Design the piece that joins a crawler's wheel to its axle. Measure outward from the seal guard's outer face, against which it is clamped. The axle is 15 mm in diameter and ends at 32.5 mm, with an M8 thread in its end. It carries a key 5 mm wide and 16 mm long, from 3 to 19 mm. The wheel's web has its inner face at 37 mm, with a 32 mm bore that is free for 4 mm and four 5.5 mm holes on a 44 mm circle. The wheel's dish is 94 mm across, but the heads of six rim bolts stand in it, 5 mm high, and leave 66.5 mm.

One wheel may have to pass 18 N m and carry 280 N, with 200 N sideways at the tyre's 108 mm radius. It stands in sewage and is taken off for cleaning. 120 a year.

I turn it from 6061 and anodise it, since it is wet and bulky but not highly stressed. The key is the point to check: 18 N m at 7.5 mm is 2,400 N, on 2 x 11 mm of straight flank, or 109 MPa. That is well under the alloy's yield. The 28 mm barrel leaves 4.2 mm over the broached keyway.

A 56 mm flange, 12 mm thick, carries the wheel and gives the four M5 threads their full length. A 3.5 mm high spigot centres the wheel within the 4 mm that its bore leaves free.

The end is recessed 25 mm across, and its seat lies 0.5 mm beyond the axle's end. A large M8 washer therefore clamps the hub against the guard and not the axle. Washer and button head stay below the spigot's rim, so the wheel comes off without disturbing them.

CAD program (build123d, mm):

```python
"""Hub. z = 0 is the face that carries the wheel."""

import math
from build123d import *

LEAD_IN = 0.5
RUN = 0.06
INNER_WEB = 6
RIM_PILOT = 32
WHEEL_SCREWS, WHEEL_SCREW_CIRCLE = 4, 44
WHEEL_X = 122
HULL_HALF = 55
AXLE_D = 15
AXLE_END = 111.5
TRACK_TO = 76
SEAL_GUARD = (40, 3, 6)
HUB_KEY = (5, 16)
HUB_D, HUB_FLANGE, HUB_FLANGE_T = 28, 56, 12
HUB_FACE, HUB_SEAT = WHEEL_X - INNER_WEB, AXLE_END + 0.5
DOWN = (Align.CENTER, Align.CENTER, Align.MAX)


def polar(r, degrees):
    return r * math.cos(math.radians(degrees)), r * math.sin(math.radians(degrees))


def circle_of(d, count, start=0):
    return [polar(d / 2, start + 360 * k / count) for k in range(count)]


def on_top(points, z):
    return [Pos(x, y, z) for x, y in points]


def outline(points, plane=Plane.XY):
    """A polygon; a third number rounds that corner, or chamfers it if it is negative."""
    with BuildSketch(plane) as drawn:
        with BuildLine():
            Polyline(*[p[:2] for p in points], close=True)
        make_face()
        for p in points:
            if len(p) > 2:
                corner = drawn.vertices().sort_by_distance((p[0], p[1], 0))[0]
                fillet(corner, p[2]) if p[2] > 0 else chamfer(corner, -p[2])
    return drawn.sketch


def turned(*points):
    """Half the section of a round piece, from (diameter, z) corners."""
    return outline([(p[0] / 2, *p[1:]) for p in points], Plane.XZ)


def drill(places, d, depth, lead_in=0):
    with Locations(*places):
        Cylinder(d / 2, depth, align=DOWN, mode=Mode.SUBTRACT)
        if lead_in:
            Cone(d / 2 - lead_in, d / 2 + lead_in, 2 * lead_in, align=DOWN, mode=Mode.SUBTRACT)


def keyway_top(d, key):
    return d / 2 + 0.4 * key[0] + 0.3


def keyway(d, key):
    with Locations((keyway_top(d, key) / 2, 0)):
        Box(keyway_top(d, key), key[0], 4 * HULL_HALF, mode=Mode.SUBTRACT)


inner, seat = TRACK_TO + SEAL_GUARD[1] - HUB_FACE, HUB_SEAT - HUB_FACE
with BuildPart() as hub:
    revolve(turned((AXLE_D, inner, -LEAD_IN), (HUB_D, inner, -1), (HUB_D, -HUB_FLANGE_T, 2), (HUB_FLANGE, -HUB_FLANGE_T, -1), (HUB_FLANGE, 0, -LEAD_IN), (RIM_PILOT - RUN, 0),
                   (RIM_PILOT - RUN, 3.5, -LEAD_IN), (25, 3.5), (25, seat), (AXLE_D, seat)), Axis.Z)
    keyway(AXLE_D, HUB_KEY)
    drill(on_top(circle_of(WHEEL_SCREW_CIRCLE, WHEEL_SCREWS), 0), 5, HUB_FLANGE_T)

result = hub.part
```
